Loose wires run down through the hollow swivel of a robot's drive unit and twist as it turns 90° each way. Their lower end must be held to the unit near the axis. The datum is the swivel axis at the underside of the unit's deck.

- The bundle is up to 18 mm thick. Hold its middle within 12 mm of the axis and 20 to 40 mm below the deck, with one cable tie up to 7 mm wide.
- The wires come out of a 42 mm bore and spread out below the tie.
- The deck offers two M4 threads, 54 and 66 mm behind the axis and 14 mm to the right of it, looking forward.
- Screw heads on a 65 mm circle round the axis stand 5 mm down. Another head, 13 mm wide, is centred 82 mm behind the axis.
- Keep within 40 mm either side.
- The load is only the wires' weight and stiffness; indoors.
- Yearly need: 300.

The bore and the screws round it leave no place for a foot near the axis. The part therefore stands on a foot farther back and reaches forward with a finger.

The foot is 26 mm long, from 47 to 73 mm behind the axis. That is outside the screw circle and 2.5 mm short of the large head. The finger runs forward to 15 mm past the axis, between 16 and 36 mm below the deck, so it passes 11 mm under the screw heads.

Two slots, 3 x 8 mm and 16 mm apart, straddle the axis 26 mm down. One tie through both holds the bundle against the finger's flat side, with its middle at most 1 + 9 = 10 mm from the axis.

With so little load, 2 mm aluminium is enough. It is laser-cut and takes a single fold. The finger's free corners are rounded so that they do not cut the moving wires, and tumbling removes the burrs.

The model, in CadQuery:

```python
"""Lower anchor, drawn upside down: from the swivel axis at the deck's underside, z points down, y backward and x to the right."""

import cadquery as cq

SKIN = 2
ANCHOR_H = (26, 110)
CLEARANCE = {3: 3.4, 4: 4.5, 5: 5.5, 6: 6.6, 8: 9, 10: 11}

ANCHOR_HOLES = [(14, y) for y in (54, 66)]
height = ANCHOR_H[0]

# The section of the folded sheet, bent on an inside radius of SKIN
sheet = (
    cq.Workplane("XZ")
    .moveTo(-SKIN / 2, height + 12)
    .lineTo(-SKIN / 2, 2 * SKIN)
    .tangentArcPoint((1.5 * SKIN, 0), relative=False)
    .lineTo(22, 0)
    .lineTo(22, SKIN)
    .lineTo(1.5 * SKIN, SKIN)
    .tangentArcPoint((SKIN / 2, 2 * SKIN), relative=False)
    .lineTo(SKIN / 2, height + 12)
    .close()
    .extrude(80, both=True)
)

# The outline seen from the side
outline = (
    cq.Workplane("YZ")
    .polyline([(47, 0), (73, 0), (73, height + 10), (-15, height + 10), (-15, height - 10), (47, height - 10)])
    .close()
    .extrude(30, both=True)
    .edges(cq.selectors.NearestToPointSelector((0, 73, height + 10)))
    .fillet(10)
    .edges("|X and <Y")
    .fillet(3)
    .edges(cq.selectors.NearestToPointSelector((0, 47, height - 10)))
    .fillet(4)
)

slots = (
    cq.Workplane("YZ")
    .pushPoints([(-8, height), (8, height)])
    .slot2D(8, 3, 90)
    .extrude(SKIN, both=True)
)

holes = cq.Workplane("XY").pushPoints(ANCHOR_HOLES).circle(CLEARANCE[4] / 2).extrude(SKIN)

result = sheet.intersect(outline).cut(slots).cut(holes)
```
